This is the base under the column that holds a specimen platform. Take the column's axis at the table top as datum, x to the right and y to the back.

The column is 76.2 mm square, with four M6 threads, 12.5 mm deep, in its lower end at x and y ±31. The steel table has 1/4-20 threads at x ±12.7, ±38.1, ±63.5 and on, and at y 0, 25.4, 50.8 and on. Its front edge is at y -12.7, so the column overhangs it.

The platform hangs out to the back: 16 N at y 178 and up to 20 N at y 279. Stay ahead of y 122, where the microscope's base starts, and within 100 mm to each side. The microscope's moving top overhangs its base: its underside is 31 mm above the table, and its front edge is at y 90 and comes forward to y 77.5. Users like spare 1/4-20 threads for small accessories. 60 a year.

The load leans backwards, so the foot does too. It is 152.4 mm square, flush with the column in front and reaching y 114.3 behind. Tipping about that rear edge leaves 4.3 N m, which the two screws at y 0 hold with 38 N between them, even without counting the column's weight.

I mill it from 6061 plate, 16 mm thick. The column's M6 screws enter from below, with heads sunk 6.5 mm, which leaves 9.5 mm of plate under the column and lets the foot lie flat. Six 7 mm holes at x ±63.5, and y 0, 25.4 and 76.2, take the table screws beside the column, where a key reaches them. The other grid positions clear of the column become 18 spare 1/4-20 threads. The eight at y -25.4 and 50.8 suit tall accessories. The ten at y 76.2 and 101.6 take only what stays under 15 mm high, screw heads included, because the microscope's top comes over them.

The model, in CadQuery:

```python
"""Front foot. The origin is the middle of its underside, 38.1 behind the column's axis."""

import cadquery as cq

GRID = 25.4
UNC = 6.35
FOOT, FOOT_T = 6 * GRID, 16
FRONT_FOOT_AT = (0, 1.5 * GRID)
FRONT_BOLTS = [(i * GRID, j * GRID) for i in (-2.5, 2.5) for j in (-1.5, -0.5, 1.5)]
COLUMN = 76.2
COLUMN_SCREW = 31
CLEAR = {2: 2.4, 3: 3.4, 4: 4.5, 5: 5.5, 6: 6.6}


def grid(columns, rows):
    return [((i - (columns - 1) / 2) * GRID, (j - (rows - 1) / 2) * GRID) for i in range(columns) for j in range(rows)]


bolts = FRONT_BOLTS
x = 0
y = -FRONT_FOOT_AT[1]
free = [(u, v) for u, v in grid(6, 6) if (u, v) not in bolts and max(abs(u - x), abs(v - y)) > COLUMN / 2 + 4]

result = (
    cq.Workplane("XY")
    .box(FOOT, FOOT, FOOT_T, centered=(True, True, False))
    .edges("|Z")
    .fillet(1.5)
    .faces(">Z")
    .workplane(origin=(0, 0, FOOT_T))
    .pushPoints(free)
    .hole(UNC)  # 1/4-20 UNC
    .faces(">Z")
    .workplane(origin=(0, 0, FOOT_T))
    .pushPoints(bolts)
    .hole(7)
    .faces("<Z")
    .workplane(origin=(x, y, 0))
    .rect(2 * COLUMN_SCREW, 2 * COLUMN_SCREW, forConstruction=True)
    .vertices()
    .cboreHole(CLEAR[6], 11, 6.5)
)
```
